Two AA cells lie side by side in a plastic holder with opposite poles against the same end wall. Your part connects those two poles.

Datum is the first cell's axis on the wall; the second axis is 15.5 mm to the side. A 2.5 mm tubular rivet comes through the wall on each axis. At the first, the rivet clamps a conical spring whose base is 8.6 mm across and has to sit flat on your part. At the second, the rivet's rolled end, 3.8 mm across, touches the cell.

The holder's floor is 7.1 mm below the axes, and its side wall 7.3 mm beyond the second one. Thickness comes straight out of the spring's 3.3 mm of room. The current is 1.1 A at most, indoors, for years, with cells that may leak a little. The yearly need is 30,000.

A flat strip does the job, so it is pierced and blanked in one press tool. Brass conducts well and blanks cleanly, and nickel plating keeps the contact faces from tarnishing.

The outline is a slot shape, 24.5 x 9 mm. The 9 mm width carries the whole 8.6 mm spring base with 0.2 mm to spare all round. Both ends are alike, so the plate can't be fitted the wrong way round.

At 0.3 mm it takes an eleventh of the spring's room and leaves 3 mm. Resistance doesn't ask for more: 15.5 mm of brass with a 2.7 mm² section has about 0.4 milliohm, which loses under 1 mV at 1.1 A.

The two holes are 2.6 mm, 0.1 mm over the rivets, on the 15.5 mm pitch.

The part in OpenSCAD (millimetres):

```openscad
// Link plate. Joins two neighbouring cells at one end wall.
//
// Origin: midway between the holes, on the face that lies against the wall; the first cell's axis is at x = -7.75.

$fn = 96;

BAY_R = 7.3;
DIVIDER_T = 0.9;
CELL_PITCH = 2 * BAY_R + DIVIDER_T;
EYELET_D = 2.5;
RIVET_PLAY = 0.1;
EYELET_HOLE = EYELET_D + RIVET_PLAY;
CONTACT_T = 0.3;
CONTACT_D = 9;

module at_cells() {
    for (x = [-CELL_PITCH / 2, CELL_PITCH / 2])
        translate([x, 0]) children();
}

linear_extrude(height = CONTACT_T)
    difference() {
        hull() at_cells() circle(d = CONTACT_D);
        at_cells() circle(d = EYELET_HOLE);
    }
```
